In a pallet stacker's lifting carriage, one upright plate joins the forks to everything that holds them. Measure z from the forks' top and y from the middle.

- Two forks, 170 mm wide and 60 deep, at y = ±255, end on its front. Each brings 6.9 kN at 600 mm, or 4.1 kN·m.
- Lowered, the forks drop over fixed legs 120 wide that pass through the plate's plane up to z = −10.
- Behind it: roller cheeks 20 thick from y = ±286 to ±306, touching it up to z = 210; chain lugs at y = ±70, z = 40 to 60, pulling up 7.5 kN each; small arms at y = ±228, z = 190 to 200.
- An M12 × 1 sensor looks forward at (−130, 20). A junction box has M4 screws at (150, 106) and (150, 154). A 4 mm lead leaves each fork at (±181.5, −11.5).
- The mast stands 50 behind the front face. Keep within y = ±400 and above z = −70.

Each fork tries to bend the plate backward. If a strip as wide as the fork takes its 4.1 kN·m, a thickness of 45 mm gives 4.1 × 10⁶ / (170 × 45² / 6) = about 72 MPa. It also leaves 5 mm to the mast. I use S355, cut by plasma, at one thickness all over. That costs weight, about 66 kg, but needs no added ribs.

Two notches, 128 mm wide and open below, let the legs through with 4 mm a side. They end at z = −6, under the forks' top sheet. Their upper corners have a radius of 16 mm, since the stress peaks there, at an estimated 90 MPa.

The foot is 770 mm wide and the sides lean in to 700 at the top, z = 210, where the cheeks leave it.

The sensor's hole is threaded only at the back. The front 20 mm is opened to 13 mm, so the barrel passes freely. Each lead has an 8 mm hole, and the box two blind M4 threads.

The model, in build123d:

```python
"""Back plate, drawn lying flat: x is the brief's y, y is the brief's z, and z runs from the front face, where the forks end, to the back."""

import math
from build123d import *

SIDES = (-1, 1)
SKIN = 6
PITCH = {3: 0.5, 4: 0.7, 5: 0.8, 6: 1, 8: 1.25, 10: 1.5, 12: 1.75, 16: 2}
TRACK = 510
FORK_W = 170
FORK_H = 60
BAR_T = 15
BACK_T = 45
BACK_Y = 350
BACK_FOOT_Y = 385
BACK_TOP = 210
NOTCH_W, NOTCH_R = FORK_W - 2 * SKIN - 2 * BAR_T, 16
FORK_WAY, FORK_WAY_D = (181.5, -11.5), 8  # the tip sensor's lead runs over the inner bar and through the back plate, and then takes a screw-on plug
SENSOR_D = 12
PALLET_SENSOR, JUNCTION = (-130, 20), (150, 130)  # the sensor looks at the pallet's deck, which stands 44 above the forks
PALLET_RECESS = (13, 20)  # in front of its thread
JUNCTION_HOLES = [(0, -24), (0, 24)]
HIGH = (Align.CENTER, Align.CENTER, Align.MAX)


def tan(degrees):
    return math.tan(math.radians(degrees))


def shifted(points, by):
    return [(u + by[0], v + by[1]) for u, v in points]


def both_u(half):
    """Corners and their mirror images in u."""
    return [*half, *[(-u, v, r) for u, v, r in reversed(half)]]


def outline(corners):
    """A face with these corners, each rounded by its radius."""
    points, arcs = [Vector(*c[:2]) for c in corners], []
    for k, (p, corner) in enumerate(zip(points, corners)):
        come, go = (p - points[k - 1]).normalized(), (points[(k + 1) % len(points)] - p).normalized()
        reach = corner[2] * tan(come.get_angle(go) / 2) if len(corner) > 2 else 0
        arcs.append((p - come * reach, come, p + go * reach))
    edges = []
    for (start, way, end), (following, _, _) in zip(arcs, arcs[1:] + arcs[:1]):
        if (end - start).length > 1e-6:
            edges.append(Edge.make_tangent_arc(start, way, end))
        edges.append(Edge.make_line(end, following))
    face = Face(Wire(edges))
    return face if face.normal_at().Z > 0 else -face


def holes(points, diameter):
    """Round holes in the sketch at hand."""
    with Locations(*points):
        Circle(diameter / 2, mode=Mode.SUBTRACT)


def drill(places, diameter, depth):
    """Holes in the part at hand, from each place down its z."""
    with Locations(*places):
        Cylinder(diameter / 2, depth, align=HIGH, mode=Mode.SUBTRACT)


def tap(places, size, depth):
    """Blind tapped holes, drilled three pitches deeper than the thread."""
    drill(places, size, depth)
    drill(places, size - PITCH[size], depth + 3 * PITCH[size])


def at_z(points, z):
    return [Pos(u, v, z) for u, v in points]


def on(place, points, z=0):
    return [place * spot for spot in at_z(points, z)]


def under(place, points, z=0):
    return [spot * Rot(180, 0, 0) for spot in on(place, points, z)]


FORK_WAYS = [(side * FORK_WAY[0], FORK_WAY[1]) for side in SIDES]
JUNCTION_TAP = 10

inner, outer = TRACK / 2 - NOTCH_W / 2, TRACK / 2 + NOTCH_W / 2
with BuildPart() as plate:
    with BuildSketch():  # a rounded notch for each leg
        add(outline(both_u([(inner, -FORK_H, 0), (inner, -SKIN, NOTCH_R), (outer, -SKIN, NOTCH_R), (outer, -FORK_H, 0), (BACK_FOOT_Y, -FORK_H, 3), (BACK_FOOT_Y, 20, 30), (BACK_Y, BACK_TOP, 15)])))
        holes([PALLET_SENSOR], SENSOR_D)
        holes(FORK_WAYS, FORK_WAY_D)
    extrude(amount=BACK_T)
    drill(under(Pos(), [PALLET_SENSOR]), *PALLET_RECESS)
    tap(at_z(shifted(JUNCTION_HOLES, JUNCTION), BACK_T), 4, JUNCTION_TAP)

result = plate.part
```
